Soft PEX tube collapses under a seal, so it needs a prop inside. The tube is 28.58 mm outside and at least 21.5 mm inside. It pushes into a 28.8 mm socket.

Measure from the tube stop towards the mouth, which is at 32.8 mm. An O-ring squeezes the tube between 12.8 and 16.8 mm, and teeth bite it at about 20 mm. Behind the stop the passage is 25 mm wide, and a 39 mm ball has its centre 17 mm back. When shut, the ball bulges towards your piece and can float another 0.5 mm its way. They must not touch.

The prop has to stand straight, so that the tube finds it blind, yet a fitter must be able to pull it out when he uses copper. Keep at least 16 mm clear for the flow. Water up to 80 °C. 200,000 a year, two per valve.

Hot water and a thin wall call for a strong, heat-resistant plastic, so the liner is moulded in PPSU. The sleeve is 21.5 mm outside with a 1.2 mm wall. At 26 mm long it passes under both O-ring and teeth. The last 4 mm taper to 20.1 mm to find the tube's bore; the smallest opening for the flow is 18.1 mm.

A 1 mm flange of 28.4 mm rests on the tube stop. Six small ribs on it reach 28.9 mm, 0.05 mm a side over the socket's bore. They crush slightly, hold the sleeve square and still let it be pulled out. Such a small overlap means that the mould must be tuned there.

Left flat, the flange's inner edge would touch the shut ball. A dish, 21.7 mm across and 0.8 mm deep, leaves 0.78 mm along the axis, more than the 0.5 mm of float.

CAD program (CadQuery, mm):

```python
"""Liner. Props soft tube under the seal. z = 0 is the socket's mouth; z grows inward to the tube stop at 32.8."""

from math import radians, tan
import cadquery as cq

DRAFT = tan(radians(0.6))  # moulded rings
EDGE = 0.2
TUBE_BORE, INSERTION = 28.8, 31.8  # a tube goes in so far to the liner's flange
LINER_D, LINER_WALL, LINER_L = 21.5, 1.2, 26  # inside 1 inch PEX
LINER_NOSE, LINER_TIP_D, LINER_TIP_BORE, LINER_TIP_CHAMFER = 4, 20.1, 18.1, 0.3  # its tapered nose finds the tube's bore
LINER_FLANGE_D, LINER_FLANGE_T = 28.4, 1
LINER_DISH_D, LINER_DISH = 21.7, 0.8  # its dished mouth clears the shut ball when pressure floats it into the seat
RIBS, RIB_R, RIB_D = 6, 0.5, TUBE_BORE + 0.1  # crush ribs hold the flange square on the tube stop
TUBE_STOP = INSERTION + LINER_FLANGE_T

r, bore, tip = LINER_D / 2, LINER_D / 2 - LINER_WALL, TUBE_STOP - LINER_L
nose, taper = tip + LINER_NOSE, DRAFT * (LINER_L - LINER_NOSE)
section = (
    cq.Sketch()
    .polygon([
        (bore - taper, nose), (LINER_TIP_BORE / 2, tip), (LINER_TIP_D / 2, tip), (r - taper, nose), (r, INSERTION),
        (LINER_FLANGE_D / 2, INSERTION), (LINER_FLANGE_D / 2, TUBE_STOP), (LINER_DISH_D / 2, TUBE_STOP),
        (bore, TUBE_STOP - LINER_DISH), (bore - taper, nose),
    ])
    .vertices(cq.selectors.NearestToPointSelector((LINER_TIP_D / 2, tip, 0)))
    .chamfer(LINER_TIP_CHAMFER)
    .reset()
    .vertices(cq.selectors.NearestToPointSelector((r, INSERTION, 0)))
    .fillet(EDGE)
    .reset()
)
liner = cq.Workplane("XZ").placeSketch(section).revolve(360, (0, 0, 0), (0, 1, 0))
ribs = (
    cq.Workplane("XY", origin=(0, 0, INSERTION))
    .polarArray(RIB_D / 2 - RIB_R, 180 / RIBS, 360, RIBS)
    .circle(RIB_R)
    .extrude(LINER_FLANGE_T)
)

result = liner.union(ribs)
```
